- Purpose: holds the rear bearing of a slitter's upper knife arbor, and slides with it in a block.
- Datum: the block's middle plane, plus pointing away from the knives.
- Block: 27 thick, bore 60 H7.
- Bearing: 25 × 47 × 12, from -7 to +5 while the knives cut, held both ways. The arbor's shoulder before it is 31 in diameter. A rotating nut ends at -20.5.
- Motion: arbor and cartridge creep with heat, and are drawn 2 mm toward the knives before these are lifted.
- Interlock: a hardened screw point of 5.6 diameter stands over the middle plane, its end 29.7 above the axis. While the knives cut, the block may rise only 0.2 before the point stops it; once they are drawn aside, 3.3.
- Radial load 250 N. Conductive dust on the knife side. One for each machine, 40 a year.

The cartridge is a sleeve that slides in the block, so the arbor can grow and shift without the bearing creeping in its seat. It is turned from C45, which can be hardened where the screw point lands, and blackened.

It runs from -15 to +11 and is 59.97 in diameter. The seat of 47 ends at a shoulder at -7, and a circlip in a groove at +5 holds the bearing. On the knife side a lip of 32 bore leaves a gap of 0.5 round the arbor, which holds back coarse dust without rubbing. Fine dust still gets through, so the bearing must have rubbing seals of its own (6005-2RS).

A groove 6.05 wide and 52.4 in diameter lies at +2, so it comes under the point only when the cartridge has moved 2 mm. The point can then sink 3.5. Beside it, hardened lands of 59 stop the point after 0.2. They lie 0.5 below the sliding face, so dents can't jam in the block. Under the groove 2.7 mm of wall remains over the bearing, and 1.45 at its thinnest, where the groove's corner meets that of the circlip's groove.

The part in FreeCAD (millimetres):

```python
"""Rear cartridge. z = 0 is the lip's end; the block's middle plane is z = 15."""

import FreeCAD as App
import Part
from FreeCAD import Vector


def both(size, middle=0):
    return (middle - size, middle + size)


BEARING = {6002: (15, 32, 9), 6904: (20, 37, 9), 6805: (25, 37, 7), 6706: (30, 37, 4), 6005: (25, 47, 12), 7005: (25, 47, 12), 6007: (35, 62, 14)}  # ISO 15
BORE_CLIP = {47: (49.5, 1.85, 1.75, 4.4, 6.4), 62: (65, 2.15, 2, 5.5, 7.3)}  # DIN 472 by bore: the groove and its width; the clip, its rim and its lugs
RUN = 0.05
DOWEL = 6
HOUSING_T = 30
HOUSING_YS = (-330, 15)
CASSETTE_BACK = HOUSING_YS[1] + HOUSING_T / 2
BLOCK_RECESS = 40
GAP_SEAL = 32
CARTRIDGE_D, CARTRIDGE_GROOVE, CARTRIDGE_RIM = 60, 52.4, 6  # the upper arbor's bearings slide in their blocks in these
CARTRIDGE_FIT, CARTRIDGE_LAND = CARTRIDGE_D - 0.03, (59, 2.5)  # the hardened lands beside the groove lie under the sliding face
THROW = 2
FLOATING_Y = 8


def turned(start, outside, inside, edge=0.5):
    """Half section about z. Steps are (diameter, to z); outer corners are chamfered by edge, or by a step's third number."""
    sides = []
    for steps in (outside, inside):
        levels = [start] + [step[1] for step in steps]
        sides.append([(Vector(d / 2, 0, z), own[0] if own else edge) for k, (d, _, *own) in enumerate(steps) for z in levels[k : k + 2]])
    loop, points = sides[0] + sides[1][::-1], []
    for (before, _), (corner, size), (after, _) in zip(loop[-1:] + loop, loop, loop[1:] + loop[:1]):
        a, b = corner - before, after - corner
        if size and a.cross(b).y < 0 and min(a.Length, b.Length) > 2.5 * size:
            points += [corner - a * (size / a.Length), corner + b * (size / b.Length)]
        else:
            points.append(corner)
    return Part.Face(Part.makePolygon(points + points[:1]))


def lead_in(shape, z, diameter, size=0.5):
    return shape.cut(Part.makeCone(diameter / 2, diameter / 2 + size, size, Vector(0, 0, z - size)))


def cartridge(lip, shoulder, bore, groove):
    """z runs outward from the knives. Only with the knives thrown off does the groove lie under the depth screw's point and let the block rise; the point then bars the way back."""
    (land_d, land_l), (near, far) = CARTRIDGE_LAND, both((DOWEL + RUN) / 2, groove)
    outside = [(CARTRIDGE_FIT, near - land_l), (land_d, near), (CARTRIDGE_GROOVE, far), (land_d, far + land_l), (CARTRIDGE_FIT, bore[-1][1])]
    section = turned(lip, outside, [(GAP_SEAL, shoulder - 1), (BLOCK_RECESS, shoulder), *bore], 0.2)
    return section.revolve(Vector(0, 0, 0), Vector(0, 0, 1), 360)


_, seat, width = BEARING[6005]
face, (clip_d, clip_w, *_) = FLOATING_Y + width, BORE_CLIP[seat]
bore = [(seat, face, 0), (clip_d, face + clip_w, 0), (seat, face + CARTRIDGE_RIM, 0)]
body = cartridge(CASSETTE_BACK - HOUSING_T, FLOATING_Y, bore, HOUSING_YS[1] + THROW)
body = lead_in(body, face + CARTRIDGE_RIM, seat)

result = body
Part.show(result)
```
